- Front or rear member of the base of an open frame that carries a laboratory vacuum station. The frame is 508 mm wide.
- Datum: the middle of the rail's outer bottom edge.
- Side rails of 50.8 x 6.35 mm angle meet it at right angles at both ends, with undersides and top edges level.
- A leg of the same angle stands on each corner, 50.8 mm above the underside.
- A 3 mm floor panel lies 6.35 mm above the underside, its edge 8.35 mm in from the outer face. Two M4 x 10 screws come down through it, 80 mm left and right of the datum and 30 mm in.
- Worst load: 195 kg, the heaviest station allowed with both samples, tipped onto two feet puts 960 N on each. A foot stands 63 mm outboard of its leg's centroid, so each corner sees 60 N·m.
- The whole station may weigh 155 kg without samples; about 135 kg is expected, plus 20 kg of sample on each of two chambers.
- Dry indoor air. 40 a year.

The rail has to close the frame's base, hold a floor panel and resist 60 N·m at each corner. I use 50.8 x 6.35 mm angle in 6061-T6, sawn and welded. At this size the rail weighs about 0.8 kg; in steel it would be 2.3 kg, and the station has a mass limit.

The heel lies at the outer bottom edge. One leg stands up to meet the frame's legs, and the other lies flat and inward as a ledge for the panel. Both ends are mitred at 45°, so the flat legs of neighbouring rails meet in one plane and the panel lies on them without packing.

If the rail took the whole corner moment, its section modulus of about 4,040 mm³ would give 60,000 / 4,040 = 15 MPa, which is low even beside a weld.

Two M4 holes are tapped through the flat leg, 160 mm apart. Its 6.35 mm gives more than one and a half diameters of thread, so no nuts are needed under the frame.

The part in OpenSCAD (millimetres):

```openscad
// Bottom cross rail.

$fn = 96;

FRAME_W = 508;
FRAME_D = 530;
ANGLE = 50.8;
ANGLE_T = 6.35;
FLOOR_SCREWS = [160, 470];

ANGLE_SECTION = [[0, 0], [ANGLE, 0], [ANGLE, ANGLE_T], [ANGLE_T, ANGLE_T], [ANGLE_T, ANGLE], [0, ANGLE]];
length = FRAME_W;
hole = 4;
at = [for (s = [-1, 1]) [s * FLOOR_SCREWS[0] / 2, (FRAME_D - FLOOR_SCREWS[1]) / 2]];
eps = 0.01;

module holes(d, start, end, at = [[0, 0]]) {
    for (p = at)
        translate([p[0], p[1], start - eps])
            cylinder(d = d, h = end - start + 2 * eps);
}

module angle_bar() {
    rotate([90, 0, 90])
        linear_extrude(height = length + 2 * eps, center = true)
            polygon(ANGLE_SECTION);
}

// Plan view with both ends mitred at 45 degrees.
module mitred_plan() {
    translate([0, 0, -eps])
        linear_extrude(height = ANGLE + 2 * eps)
            polygon([
                [-length / 2, 0],
                [length / 2, 0],
                [length / 2 - ANGLE, ANGLE],
                [ANGLE - length / 2, ANGLE]
            ]);
}

difference() {
    intersection() {
        angle_bar();
        mitred_plan();
    }
    holes(hole, 0, ANGLE_T, at);
}
```
